Two small acetal wheels under a 420 g toy car need tyres that grip smooth indoor floors. Their axle runs 9.0 mm above the floor. Each rim has a groove 3 mm wide and about 14.4 mm in diameter, between an inner flange of 15.8 mm and an outer flange of 15.4 mm; the tyre has to go on over the outer one. One wheel is driven, pushing with 1.1 N in normal work and 3.6 N when the motor stalls. A leaning child can load each wheel with 25 N. At two per toy, 400,000 are needed every year.

Acetal slides on a hard floor, so the grip has to come from a soft ring. TPE is elastic enough to stretch into the groove and is injection moulded like the toy's other plastics, without a curing step.

The bore is 14 mm. On the 14.4 mm groove the ring stays stretched by about 3%, which holds it without glue. Going over the outer flange stretches it by 10% for a moment.

It is 3 mm wide and fills the groove, so the flanges keep it from walking off when the wheel is dragged sideways. The outside diameter is 18 mm as moulded, twice the axle's height. That leaves 2 mm of rubber. Stretched onto the groove, the ring grows to about 18.3 mm, so about 1.25 mm stands beyond the larger flange. The axle rises by up to 0.15 mm, which only adds to the car's ground clearance.

Thirty-six shallow V-notches, 0.4 mm deep, run across the tread. They lie along the mould's opening direction and need no slides.

The model, in CadQuery:

```python
"""Drive tyre, with the axle along z and z = 0 at the wheel's inner face."""

import cadquery as cq

DRIVE_WHEEL_D = 18
DRIVE_WHEEL_W = 5
TYRE_BORE = 14
TYRE_RIBS = 36

r = DRIVE_WHEEL_D / 2

tyre = (
    cq.Workplane("XY", origin=(0, 0, 1))
    .circle(DRIVE_WHEEL_D / 2)
    .circle(TYRE_BORE / 2)
    .extrude(DRIVE_WHEEL_W - 2)
)

groove = (
    cq.Workplane("XY")
    .polyline([(r - 0.4, 0), (r + 0.1, -0.45), (r + 0.1, 0.45)])
    .close()
    .extrude(DRIVE_WHEEL_W)
)
grooves = (
    cq.Workplane("XY")
    .polarArray(0, 180 / TYRE_RIBS, 360, TYRE_RIBS)
    .eachpoint(lambda loc: groove.val().moved(loc))
)

result = tyre.cut(grooves)
```
